A splash seal is needed between a robot joint's housing and its plastic cover, on a coffee counter that is wiped down every day.

The housing's rim is a tube, 100 mm outside and 94.4 mm inside, cut off by a plane that leans 10° from square. The cover's edge runs parallel to it, 1.3 mm away when measured along the tube's axis. The cover rests on its own posts, so the seal sets neither its height nor its position, and must not push hard enough to bow a 2 mm plastic wall.

Fitters open the cover on site. The seal should stay with the housing when they do. Quantity: 1200 a year.

A soft seal is called for, because a solid rubber ring would bow the cover before it closed the gap. I take closed-cell EPDM sponge, which resists water and cleaning. A sticky back keeps it on the housing when the cover comes off.

The sheet is 2 mm thick. Square to the rim the gap is 1.3 x cos 10° = 1.28 mm, so the sponge is squeezed by about 36%. That takes up unevenness in a cast rim and a moulded edge.

A slanted cut through a round tube is an oval. The outline is therefore 101.5 x 100 mm outside and 95.9 x 94.4 mm inside, made of two half circles with short straights, which follows the true oval closely. The band is 2.8 mm wide, like the rim. A flat ring of one thickness is a plain job for a steel-rule die.

The model, in FreeCAD:

```python
"""Shoulder cap gasket, drawn flat: z = 0 is its sticky face on the housing's slanted rim, z runs square to that rim, and the oval's long way lies along x."""

import math
import FreeCAD as App
import Part
from FreeCAD import Vector

RIM_WALL = 2.8
RIM_SLANT = 10
GASKET_T = 2  # sponge, squeezed into the gap under the cap

r = 50  # barrel

longer = 1 / math.cos(math.radians(RIM_SLANT))


def plate(r, thickness):
    x = r * longer - r
    outline = Part.Wire([
        Part.makeLine(Vector(-x, -r, 0), Vector(x, -r, 0)),
        Part.Arc(Vector(x, -r, 0), Vector(x + r, 0, 0), Vector(x, r, 0)).toShape(),
        Part.makeLine(Vector(x, r, 0), Vector(-x, r, 0)),
        Part.Arc(Vector(-x, r, 0), Vector(-x - r, 0, 0), Vector(-x, -r, 0)).toShape(),
    ])
    return Part.Face(outline).extrude(Vector(0, 0, thickness))


result = plate(r, GASKET_T).cut(plate(r - RIM_WALL, GASKET_T))
Part.show(result)
```
